- Shields the place where a thin sealing strip rises over rollers inside a small carriage.
- Datum: the carriage's middle; x along the travel, y across, heights from the module's front face.
- It rests on two roller frames at height 11. They lie beyond x ±27, reach x ±46 and are 54 mm wide.
- Between them stand two bars, from y ±19 outward and x -27 to 27. Their tops, at height 14, are the tool mounting face, and nothing may stand above it.
- The strip's crest reaches about height 10.1 in the middle.
- M3 threads for the frames and whatever lies on them: x ±31, y ±23.5.
- Chips and dust; no load.
- 200 a year.

Only 3 mm lie between the frames and the tool face, and the screw heads need part of it. A flat sheet of 0.8 mm stainless 304 ends at height 11.8. M3 button heads add 1.65 mm and stay about 0.5 mm under the tool. Below the sheet, 0.9 mm remains above the strip's crest.

One piece covers both frames and the gap between them, so chips find no joint over the strip. It is 92 x 54 mm, with a waist 37.4 mm wide that passes between the two bars with 0.3 mm on each side. Outer corners have 6 mm radii.

Four 3.4 mm holes share the frames' screws, so the cover needs no threads of its own. It has no bends, and laser cutting finishes the shape in one step.

The part in FreeCAD (millimetres):

```python
"""Z carriage cover. z = 0 is its underside, which lies at height 11 on the roller frames."""

import FreeCAD as App
import Part
from FreeCAD import Vector

CLEARANCE = {2: 2.4, 3: 3.4, 4: 4.5, 5: 5.5, 6: 6.6}
HOOD_THICK = 0.8

# Z saddle
half = 27
bar_y = 19
ear_screw = (31, 23.5)
frame_x = 46
frame_y = 27
corner = 6

cover = Part.makeBox(2 * frame_x, 2 * frame_y, HOOD_THICK, Vector(-frame_x, -frame_y, 0))
upright = [e for e in cover.Edges if abs(e.BoundBox.ZLength - HOOD_THICK) < 0.01]
cover = cover.makeFillet(corner, upright)

notch_x = half + 0.3
notch_y = bar_y - 0.3
cuts = [
    Part.makeBox(2 * notch_x, frame_y, HOOD_THICK + 2, Vector(-notch_x, y, -1))
    for y in (notch_y, -notch_y - frame_y)
]
for x in (-ear_screw[0], ear_screw[0]):
    for y in (-ear_screw[1], ear_screw[1]):
        cuts.append(Part.makeCylinder(CLEARANCE[3] / 2, HOOD_THICK + 2, Vector(x, y, -1)))

result = cover.cut(cuts)
Part.show(result)
```
